The back half of a robot's thumb tip is missing: this part completes it and stops the last joint when the thumb is straight. Measured from the joint's pin, the tip link is 16 mm wide with its back 6.5 mm behind the pin up to 11 mm along. Beyond that it offers a flat 3 mm behind the pin, about 19 mm wide and domed to its end at 37 mm, with a ridge 9.6 mm wide that keeps the 6.5 mm level up to 19.5 mm. A hinge tongue of 6.5 mm radius turns about the pin, and the neighbouring cover, 10 mm deep behind the pin, ends at the pin's plane. An opening line can pull 119 N, 6 mm behind the pin. Fifty a year go to indoor labs.

As a stop, the part needs a flat end at the pin's plane, opposite the neighbouring cover. The opening line presses the two together with 119 × 6/8.4 = 85 N. On about 55 mm² of edge that is about 1.5 MPa, so printed ABS will do. It is printed standing on that end, which comes out flat.

The outside reaches 10 mm behind the pin, level with the neighbour, and is 19.2 mm wide to run flush into the link. The last 11 mm are domed like the link's own half.

Inside, the part sits on the link's flat and is glued there. A pocket 10 mm wide drops over the ridge and places it sideways. Near the pin the inside stands back to 6.8 mm, leaving 0.3 mm for the turning tongue. A shallow groove crosses the back 9.5 mm from the pin.

The part in build123d (millimetres):

```python
"""Thumb tip cover."""

import math
from build123d import *

PLAY = 0.3  # between printed faces that move
SHAFT_OFF = 10.15
BOSS_Z = 39.6
SERVO_Y = -23.5
REAR_X, REAR_Z, FRONT_X, FRONT_Z = 15, 49.8, 20.6, 104.3
PULLEY_R = 11.5
ROLL_X = -4.5
ROLL_POSE = 40
PINION_TEETH = 11
GEAR_TEETH = 20
BOLT_X, BOLT_Z, LEAN = -2.5, 313, 10
PALM_T = 18
CUP_AT, CUP_ANGLE, CUP_RANGE = (42, 13), 33, 10  # the diagonal hinge of ring and little finger
CUP_LUG = 9
CUP_KNUCKLE = 24
OVER_BOLT = 5.8
THUMB_AXIS, THUMB_TURN, THUMB_ROOT = (20, -20), 85, (-2, 20)
LINK_W, LINK_R, PAD_X, SHOULDER, LINK_BEVEL = 16, 6.5, 8, 8, 2
MEAN_ARM, KNUCKLE_ARM, THUMB_ARM = 6.7, 7.7, 6.1  # of a closing tendon over a whole bend, in which it lifts off its ring: at a pin, a knuckle and the thumb's bolt
COVER_HALF = 9.6
COVER_BACK = 10
COVER_FULL = 3.2
NAIL_X = -3
TIP_DOME = 11
SEAM_W = 1.2
SEAM_DEPTH = 0.5
CAP_SEAM_Z = 9.5
KNUCKLE_X = LINK_R - PALM_T / 2
LENGTHS = {"Inner": (41, 34, 29), "Outer": (39, 31, 28), "Thumb": (51, 37)}  # the two inner fingers are the long ones
FINGERS = {"index": ("Outer", -25.5, 106), "middle": ("Inner", -2.5, 108), "ring": ("Inner", 21, 105), "little": ("Outer", 44.5, 103)}
THUMB_PIN, THUMB_OPEN = (-54, 8), -79
RANGES = {"finger": (90, 95, 95), "thumb": (90, 80, 100)}
STROKES = {"thumb": (90, 53, 54), "index": (90, 79, 47), "middle": RANGES["finger"], "ring": RANGES["finger"], "little": RANGES["finger"]}
CUP_STROKES = {"ring": 3, "little": 5}
CLOSED = {"thumb": 1, "index": 0.715, "middle": 0.4, "ring": 0.21, "little": 0.08}


def block(x, y, z, mode=Mode.ADD):
    with Locations((min(x), min(y), min(z))):
        Box(abs(x[1] - x[0]), abs(y[1] - y[0]), abs(z[1] - z[0]), align=Align.MIN, mode=mode)


def slab(axis, outline, span):
    """The outline, on the other two axes in their order, drawn along one axis."""
    at = {"x": lambda u, v, w: (w, u, v), "y": lambda u, v, w: (u, w, v), "z": lambda u, v, w: (u, v, w)}[axis]
    return Solid.extrude(Face(Wire.make_polygon([at(u, v, span[0]) for u, v in outline])), at(0, 0, span[1] - span[0]))


def box(x, y, z):
    return slab("z", [(x[0], y[0]), (x[1], y[0]), (x[1], y[1]), (x[0], y[1])], z)


def oval(z, x, y, full, seam=0):
    """A closed section between the x and y given; full is 2 for an ellipse, more for a squarer one. It is two curves that meet at the angle seam."""
    def at(degrees):
        c, s = polar(1, degrees)
        r = (abs(c) ** full + abs(s) ** full) ** (-1 / full)
        return Vector((x[0] + x[1] + (x[1] - x[0]) * r * c) / 2, (y[0] + y[1] + (y[1] - y[0]) * r * s) / 2, z)
    halves = [[start + 15 * k for k in range(13)] for start in (seam, seam + 180)]
    return Wire([Edge.make_spline([at(a) for a in half], [(at(a + 0.15) - at(a - 0.15)) * 50 for a in (half[0], half[-1])], parameters=list(range(13)), scale=False) for half in halves])


def point(frame, x=0.0, y=0.0, z=0.0):
    return (frame * Pos(x, y, z)).position


def heading(frame, x=0.0, y=0.0, z=1.0):
    return (point(frame, x, y, z) - frame.position).normalized()


def polar(r, degrees):
    return r * math.cos(math.radians(degrees)), r * math.sin(math.radians(degrees))


def servo_frame(x, row, toward):
    """A finger servo on the bed, its shaft end toward the wrist (1) or the elbow (-1)."""
    return Plane((x, SERVO_Y, row + toward * SHAFT_OFF), x_dir=(0, 0, toward), z_dir=(0, 1, 0)).location


BAY = {"little": (-REAR_X, REAR_Z, -1), "ring": (-FRONT_X, FRONT_Z, -1), "middle": (0, FRONT_Z, 1), "index": (FRONT_X, FRONT_Z, -1), "thumb": (REAR_X, REAR_Z, -1)}
SERVOS = {digit: servo_frame(*place) for digit, place in BAY.items()}
ROLL = Pos(ROLL_X, 0, 0) * Rot(0, 0, ROLL_POSE)
ON_FORK = Pos(BOLT_X, 0, BOLT_Z) * Rot(0, -LEAN, 0)
HAND = ROLL * ON_FORK


def tip_body(length):
    """The fingertip's outer body, which the link and its cover share."""
    dome = [(length - TIP_DOME * (1 - math.sin(t)), math.cos(t) ** 0.7) for t in (0, 0.3, 0.6, 0.88, 1.15, 1.36, 1.5)]
    straight = round((length - TIP_DOME) / 4)
    rows = [(k * (length - TIP_DOME + 1) / straight - 1, 1) for k in range(straight)] + dome
    return Solid.make_loft([oval(z, (-1 - (COVER_BACK - 1) * f, -1 + (PAD_X + 1) * f), (-COVER_HALF * f, COVER_HALF * f), COVER_FULL) for z, f in rows])


KNOT_Z = SHOULDER + 4.5


def link_room(z0, z1, back):
    """The inside of a cover: the link's section with play at its sides."""
    side, corner = LINK_W / 2 + PLAY, LINK_W / 2 - LINK_BEVEL + PLAY
    return slab("z", [(-back, -corner), (-back, corner), (LINK_BEVEL - back, side), (15, side), (15, -side), (LINK_BEVEL - back, -side)], (z0, z1))


def seam(z, front, half):
    """The V-shaped line across a cover's back."""
    rows = [(z - SEAM_W, -SEAM_DEPTH), (z, SEAM_DEPTH), (z + SEAM_W, -SEAM_DEPTH)]
    core = Solid.make_loft([oval(at, (depth - COVER_BACK, front), (depth - half, half - depth), COVER_FULL) for at, depth in rows], ruled=True)
    add(box((-20, -LINK_R - PLAY), (-15, 15), (z - SEAM_W + 0.05, z + SEAM_W - 0.05)) - core, mode=Mode.SUBTRACT)


CUP = Pos(0, *CUP_AT) * Rot(CUP_ANGLE, 0, 0)  # z along the diagonal bolt from under its head, y toward the segments
CUP_START = {"little": CUP_LUG + PLAY, "ring": CUP_LUG + CUP_KNUCKLE + 2 * PLAY}
KNUCKLES = {finger: Pos(KNUCKLE_X, y, z) for finger, (_, y, z) in FINGERS.items()}
THUMB = Pos(*THUMB_AXIS, 0) * Rot(0, 0, 90 + THUMB_TURN)  # the thumb stands out along -x
THUMB_KNUCKLE = Pos(THUMB_PIN[0], 0, THUMB_PIN[1]) * Rot(0, THUMB_OPEN, 0)
THUMB_TENDON_Z = sum(THUMB_ROOT) / 2


def kind(digit):
    return "thumb" if digit == "thumb" else "finger"


def bends(digit):
    return [CLOSED[digit] * stroke for stroke in STROKES[digit]]


def cupped(finger):
    """The frame of a finger's part of the palm."""
    return HAND * CUP * Rot(0, 0, -CLOSED[finger] * CUP_STROKES[finger]) * CUP.inverse() if finger in CUP_START else HAND


def chain(digit):
    """For each hinge of a digit that has a pin: the frame of its tongue, and that of the link on it."""
    if digit == "thumb":
        frame, lengths, angles = HAND * THUMB * THUMB_KNUCKLE, LENGTHS["Thumb"], bends(digit)[1:]
    else:
        frame, lengths, angles = cupped(digit) * KNUCKLES[digit], LENGTHS[FINGERS[digit][0]], bends(digit)
    out = []
    for length, angle in zip(lengths, angles):
        out.append((frame, frame * Rot(0, angle, 0)))
        frame = out[-1][1] * Pos(0, 0, length)
    return out


CHAINS = {digit: chain(digit) for digit in CLOSED}
PARTS = {digit: ("first", "tip") if digit == "thumb" else ("first", "second", "tip") for digit in CLOSED}
CLOSING_SIDE = {digit: 1 if x > 0 else -1 for digit, (x, _, _) in BAY.items()}  # the side of its pulley at which a closing tendon leaves


def pulley_travel(digit, angles=None):
    """Degrees of the servo for a digit's whole stroke, or for those angles: the tendon that each hinge takes, over the pulley's radius."""
    arms = (THUMB_ARM if digit == "thumb" else KNUCKLE_ARM, MEAN_ARM, MEAN_ARM)
    return (sum(a * r for a, r in zip(angles or STROKES[digit], arms)) + CUP_STROKES.get(digit, 0) * OVER_BOLT) / PULLEY_R


def xyz(v):
    return [round(c, 4) for c in Vector(v)]


joints, couples = [], []


def hinge(name, on, moves, at, axis, span=None):
    joints.append({"name": name, "type": "hinge", "on": on, "moves": moves, "at": xyz(at), "axis": xyz(axis), **({"range": [round(a, 2) for a in span]} if span else {})})


couples.append({"follows": "pinion", "drive": "wrist", "ratio": -GEAR_TEETH / PINION_TEETH, "between": ["Pinion-1", "Wrist gear-1"]})
for digit in BAY:
    travel, closed, on = pulley_travel(digit), CLOSED[digit], "hand"
    hinge(digit, "forearm", digit + " pulley", point(SERVOS[digit], z=BOSS_Z), (0, CLOSING_SIDE[digit], 0), (-closed * travel, (1 - closed) * travel))
    hinges = [(f"{digit} {part}", frame.position, heading(frame, 0, 1, 0)) for part, (frame, _) in zip(PARTS[digit], CHAINS[digit])]
    spans = list(zip(RANGES[kind(digit)], STROKES[digit]))
    if digit == "thumb":
        hinges.insert(0, ("thumb base", point(HAND * THUMB, z=THUMB_TENDON_Z), heading(HAND)))
    if digit in CUP_START:
        hinges.insert(0, (f"{digit} palm", point(HAND * CUP, z=CUP_START[digit] + CUP_KNUCKLE / 2), -heading(HAND * CUP)))
        spans.insert(0, (CUP_RANGE, CUP_STROKES[digit]))
    for (body, at, axis), (span, stroke) in zip(hinges, spans):
        hinge(body + " hinge", on, body, at, axis, (-closed * stroke, span - closed * stroke))
        couples.append({"follows": body + " hinge", "drive": digit, "ratio": round(stroke / travel, 5), "cable": True})
        on = body
length = LENGTHS["Thumb"][1]

with BuildPart() as part:
    add(tip_body(length) & box((-20, NAIL_X), (-15, 15), (0, length + 1)))
    add([link_room(-1, SHOULDER - 0.5, LINK_R + PLAY), link_room(-1, SHOULDER + 3.2, LINK_R)], mode=Mode.SUBTRACT)
    block((-LINK_R, 0), (-5, 5), (SHOULDER, KNOT_Z + 7.2), Mode.SUBTRACT)
    seam(CAP_SEAM_Z, PAD_X, COVER_HALF)

result = part.part
```
